- The last piece of a robot arm: tools bolt to its front, the last wrist joint to its back, and a small circuit board lives inside.
- Datum: the tool face, with the socket at 0°.
- Front: ISO 9409-1-50-4-M6, that is 63 mm outside, a 31.5 mm recess, four M6 on a 50 mm circle at 45° and every 90°, and a 6 mm dowel on it at 0°.
- Back, 35.15 mm behind: wrist flange, 75 mm across, with a 53.9 mm spigot 2 mm deep; eight M3 on a 64 mm circle in two groups of four, 36° apart; a 3 mm guide pin at 180°. A 2 mm grease duct at 0°, 30 mm out, needs a plug reachable from outside.
- Inside: a 49 mm board on two M2.5 screws 42 mm apart, and wires.
- Side: M8 panel socket with a 9 mm body.
- Load: 100 N, 160 mm in front of the face. Steam and splashes.
- 3,000 a year.

Front threads and board compete for the same 35 mm. An M6 hole with 8 mm of thread is drilled nearly 11 mm deep, so I stop the 51 mm room 17 mm behind the face, and the holes stay closed against splashes. Inside the screw circle there are no threads, so a 36 mm pocket goes on to 12 mm and gives the board's parts more height. The board is screwed to the ledge between.

The socket sits at 0°, 22.5 mm back, in the gap between the two groups of M3 screws. Its flat-bottomed pocket leaves 8 mm of wall for the M8 body. The grease duct ends in an M2.5 screw hole on the same side.

At 100 N the face sees 16 N m, and the worst M6 gains 4 × 16 / (4 × 0.05) = 320 N, which 6061 threads carry easily.

The part is turned, then milled and drilled. A shallow seam runs round the outside.

The model, in build123d:

```python
"""Tool flange."""

import functools
import math
from types import SimpleNamespace
from build123d import *

TOOL_OFFSET = 82.3
LARGE = SimpleNamespace(
    name="Large", r=58.5, port_r=57.5, out=67.85, port=68, end=-60, rim_z=45, slope=15, blend=24, wall=3.2,
    top=71, crown_r=55, crown_fillet=10,
    m=4, bolt_d=102, flange_t=3, pilot_d=91, twist=10, port_angles=(30, 60, 90, 120, 150, 210, 240, 270, 300, 330),
    gear_d=110, gear_bolts=12, gear_screw=30, spline_d=85, spline_bolt_d=77, spline_screw=20, pitch_d=63.5,
    spline_z=-58, spline_w=10, race_d=90, race_w=19.5, brim_t=3.5, wave_w=12, web_t=4,
    shaft_d=30, shaft_bore=22, track_d=28, cam_d=26, journal_d=27, bearing_d=42, bearing_w=7, seal_w=7, groove_d=25.6, clip_w=3.2, clip_t=1.2,
    foot_d=25, foot_seal_d=32, foot_seal_w=4, tube_d=17, tube_bore=14, tube_bearing_d=23,
    stator_d=85, stator_z=-13.5, stack=23, winding=5.5, stator_rim=2.2, gap_d=63, rotor_bore=36, can_top=19.5,
    plate_t=3.5, spigot=3, star_r=31.5, clutch_gap=2.2, clutch_turns=4, clutch_t=0.46, notch_w=26, lead_r=36,
    post_r=49, post_angles=(45, 135, 225, 315), board_post=20, board_r=53.5, board_notch=(44, -6, 10), reader_angle=180,
    motor_plug=33, power_plug=(38, 17), bus_plug=(45.5, 17), grip=(48, 6.5), grip_hole=8, grip_d=11, grip_slot=4.2,
    bundle=4.3, loop_r=28, duct_exit=30)
SMALL = SimpleNamespace(
    name="Small", r=38, port_r=37.5, out=47.15, port=47.5, end=-40.5, rim_z=24.5, slope=22, blend=16, wall=2.4,
    top=54, crown_r=35, crown_fillet=10,
    m=3, bolt_d=64, flange_t=2.5, pilot_d=54, twist=13, port_angles=(36, 72, 108, 144, 216, 252, 288, 324),
    gear_d=70, gear_bolts=6, gear_screw=20, spline_d=50, spline_bolt_d=44, spline_screw=16, pitch_d=35.5,
    spline_z=-40, spline_w=6, race_d=55, race_w=13.5, brim_t=2.5, wave_w=9, web_t=3,
    shaft_d=17, shaft_bore=12, track_d=16, cam_d=14.5, journal_d=15, bearing_d=26, bearing_w=5, seal_w=4, groove_d=14.3, clip_w=2.2, clip_t=1,
    foot_d=14, foot_seal_d=20, foot_seal_w=3, tube_d=10, tube_bore=8, tube_bearing_d=15,
    stator_d=50, stator_z=-10, stack=14, winding=4, stator_rim=1.6, gap_d=35, rotor_bore=20, can_top=11.5,
    plate_t=3, spigot=2.5, star_r=19, clutch_gap=0.9, clutch_turns=2, clutch_t=0.25, notch_w=18, lead_r=21,
    post_r=29, post_angles=(60, 180, 300), board_post=12, board_r=33.5, board_notch=(27, -4.3, 5.4), reader_angle=120,
    motor_plug=21.5, power_plug=(24.3, 12), bus_plug=(17.8, 10.2), grip=(30, 4.2), grip_hole=5.5, grip_d=7.5, grip_slot=2.4,
    bundle=2.9, loop_r=15, duct_exit=16)
GUIDE_D = 3
GUIDE_DEPTH = 4
TUBE_BEARING_W = 4
PORT_DEPTH = 3
PRESS = 0.02
LEAD_IN = 0.4
STOCK = 0.4
DUCT_D = 2
DUCT_WALL = 2
PLATE_POST = 10
CAP_POST = 6
BOARD_T, COVER_T = 1.6, 1.5
STAR_LIFT = 3.8
STAR_T = 1.5
DISC_LIFT = 3
BRACKET_H = 4.5
PITCHES = {2: 0.4, 2.5: 0.45, 3: 0.5, 4: 0.7, 6: 1, 8: 1.25, 16: 1.5}
HEX_HEADS = {3: (5.5, 2, 7, 0.5), 4: (7, 2.8, 9, 0.8)}  # across flats, height, washer, its thickness
for s in (LARGE, SMALL):
    s.race_z = s.spline_z + s.spline_w
    s.seat = s.race_z + s.race_w + s.brim_t  # the gear's brim lies here
    s.web_top = s.seat + s.web_t
    s.land_r = s.bolt_d / 2 - s.m - 1
    s.neck_z = s.web_top - s.bearing_w  # floor of the front bearing's seat
    s.seal_z = s.neck_z - 2 - s.seal_w
    s.hub_r = s.bearing_d / 2 + s.wall
    s.shoulder_d = s.bearing_d - 3
    s.can_r = s.stator_d / 2 + s.wall
    s.boss_top = s.seat + 3.5 * s.m
    s.thread_depth = 2.5 * s.m - 0.5
    s.coupling_screw = 4 * s.m - 4
    s.keyhole_d = HEX_HEADS[s.m][2] + 0.6
    s.duct_r = s.pilot_d / 2 + DUCT_WALL + DUCT_D / 2
    s.plug_depth = s.port_r - STOCK - s.duct_r - 2 * PITCHES[3]
    s.recess_d, s.recess_z = s.spline_bolt_d - 3 * s.m, -s.out
    s.pocket_z = s.spline_z - s.foot_seal_w  # floor of the inner seal's seat
    s.plate_z = s.can_top - s.spigot
    s.plate_top = s.can_top + s.plate_t
    s.plate_r = s.post_r + 4
    s.pin_r, s.coil_r = s.star_r + 1, s.star_r + 2
    s.star_z = s.plate_top + STAR_LIFT
    s.clip_z = s.star_z + STAR_T + s.clutch_gap
    s.hub_z = s.clip_z + s.clip_t + 0.3
    s.hub_d = s.journal_d + 6
    s.disc_bore = s.hub_d - 3
    s.board_z = s.plate_top + PLATE_POST
    s.board_top = s.board_z + BOARD_T
    s.disc_z = s.board_top + DISC_LIFT
    s.disc_r = s.hub_d / 2 + 4
    s.ring_z = s.board_top + BRACKET_H + 2
    s.tube_bearing_z = s.ring_z - 1 - TUBE_BEARING_W
    s.shaft_top = s.tube_bearing_z - 1
    s.reader_r = s.disc_r + 5
    s.cover_z = s.board_top + s.board_post
    s.cap_z = s.cover_z + COVER_T + CAP_POST
TOOL_D, TOOL_FACE_D, TOOL_STEP, TOOL_RECESS_D, TOOL_BOLT_D, TOOL_DOWEL = 75, 63, 6.5, 31.5, 50, 6
TOOL_L = TOOL_OFFSET - SMALL.out
TOOL_ROOM_D, TOOL_LEDGE_D, TOOL_FLOOR, TOOL_LEDGE = 51, 36, -12, -17
TOOL_SCREW_R = 21
SOCKET_Z = -22.5
SOCKET_X = 33.5
SOCKET_POCKET = 14
SEAM_Z, SEAM_W, SEAM_DEPTH, SIDE_SCREW_Z = -28.5, 0.4, 0.3, -32.4  # the flange is one piece, with its seam turned in
UP = (Align.CENTER, Align.CENTER, Align.MIN)
DOWN = (Align.CENTER, Align.CENTER, Align.MAX)
TO_X = Rot(0, 90, 0)  # turns z into x
FLIP = Rot(180, 0, 0)


def ring_of(radius, angles, z=0):
    return [Rot(0, 0, angle) * Pos(radius, 0, z) for angle in angles]


def evenly(count):
    return [(k + 0.5) * 360 / count for k in range(count)]


def rise(angle, length):
    return length * math.tan(math.radians(angle))


def outline(*corners, plane=Plane.XZ):
    """A polygon; a third number chamfers that corner, or rounds it if it is negative."""
    with BuildSketch() as sketch:
        with BuildLine():
            Polyline(*[corner[:2] for corner in corners], close=True)
        make_face()
        for x, y, size in (corner for corner in corners if len(corner) == 3):
            vertex = sketch.vertices().sort_by_distance((x, y, 0))[0]
            chamfer(vertex, size) if size > 0 else fillet(vertex, -size)
    face = sketch.face()
    return plane * (face if face.normal_at().Z > 0 else -face)


def sleeve_section(bore, outside, z, height, edge=0):
    edges = (edge,) if edge else ()
    return outline((bore / 2, z, *edges), (outside / 2, z, *edges), (outside / 2, z + height, *edges), (bore / 2, z + height, *edges))


def drill_depth(m, depth):
    return depth + 2 * PITCHES[m]


@functools.cache
def tapped(m, depth):
    """A blind thread from z = 0 downward, with the drilled hole under it."""
    core = (m - PITCHES[m]) / 2
    with BuildPart() as hole:
        revolve(outline((0, 0), (m / 2, 0), (m / 2, -depth), (core, -depth), (core, -drill_depth(m, depth)), (0, -drill_depth(m, depth) - rise(20, core))), Axis.Z)
    return hole.part


def guide_place(s, z=0):
    """On a port's face, in the gap between its two groups of screws."""
    return Pos(s.bolt_d / 2, 0, z)


def guide_hole():
    return Cylinder((GUIDE_D - PRESS) / 2, GUIDE_DEPTH, align=DOWN, mode=Mode.SUBTRACT)


def duct_place(s, z=0):
    return Pos(-s.duct_r, 0, z)


def drilled(d, depth):
    """A blind hole from z = 0 downward; it begins in the air, for a slanted mouth."""
    with BuildPart() as hole:
        revolve(outline((0, d), (d / 2, d), (d / 2, -depth), (0, -depth - rise(31, d / 2))), Axis.Z)
    return hole.part


def tool_flange_section():
    back, pilot_r = -TOOL_L, SMALL.pilot_d / 2
    return outline((0, -TOOL_STEP), (TOOL_RECESS_D / 2, -TOOL_STEP), (TOOL_RECESS_D / 2, 0, 0.5), ((TOOL_FACE_D - PRESS) / 2, 0, 0.8), ((TOOL_FACE_D - PRESS) / 2, -TOOL_STEP), (TOOL_D / 2, -TOOL_STEP, 2),
                   (TOOL_D / 2, back, 0.3), (pilot_r, back, LEAD_IN), (pilot_r, back + PORT_DEPTH), (TOOL_ROOM_D / 2, back + PORT_DEPTH), (TOOL_ROOM_D / 2, TOOL_LEDGE),
                   (TOOL_LEDGE_D / 2, TOOL_LEDGE), (TOOL_LEDGE_D / 2, TOOL_FLOOR), (0, TOOL_FLOOR))


TOOL_PORT = Rot(0, 0, 180) * Pos(0, 0, -TOOL_L) * FLIP  # the face that wrist 3 is coupled to
SIDE_SCREW, SIDE_DUCT = Pos(TOOL_D / 2 - 0.3, 0, SIDE_SCREW_Z) * TO_X, TOOL_L + SIDE_SCREW_Z + 0.5

with BuildPart() as flange:
    revolve(tool_flange_section(), Axis.Z)
    revolve(sleeve_section(TOOL_D - 2 * SEAM_DEPTH, TOOL_D, SEAM_Z, SEAM_W), Axis.Z, mode=Mode.SUBTRACT)
    with Locations(TOOL_PORT * guide_place(SMALL)):
        guide_hole()
    with Locations(TOOL_PORT * duct_place(SMALL)):
        add(drilled(DUCT_D, SIDE_DUCT), mode=Mode.SUBTRACT)
    with Locations(SIDE_SCREW):  # it is the grease plug of wrist 3
        Cylinder(2.4, 1, align=UP, mode=Mode.SUBTRACT)
        add(tapped(2.5, 6), mode=Mode.SUBTRACT)
    with Locations(*ring_of(TOOL_BOLT_D / 2, evenly(4))):
        add(tapped(6, 8), mode=Mode.SUBTRACT)
    with Locations((TOOL_BOLT_D / 2, 0)):
        Hole(TOOL_DOWEL / 2, TOOL_STEP)
    with Locations(*[place * FLIP for place in ring_of(SMALL.bolt_d / 2, SMALL.port_angles, -TOOL_L)]):
        add(tapped(SMALL.m, SMALL.thread_depth), mode=Mode.SUBTRACT)
    with Locations(*[place * FLIP for place in ring_of(TOOL_SCREW_R, (90, 270), TOOL_LEDGE)]):
        add(tapped(2.5, 5), mode=Mode.SUBTRACT)
    with BuildSketch(Plane.YZ.offset(SOCKET_X)):
        with Locations((0, SOCKET_Z)):
            RectangleRounded(SOCKET_POCKET, SOCKET_POCKET, 3.5)
    extrude(amount=5, mode=Mode.SUBTRACT)
    with Locations(Pos(SOCKET_X, 0, SOCKET_Z) * TO_X):
        Cylinder(4, 10, align=DOWN, mode=Mode.SUBTRACT)

result = flange.part
```
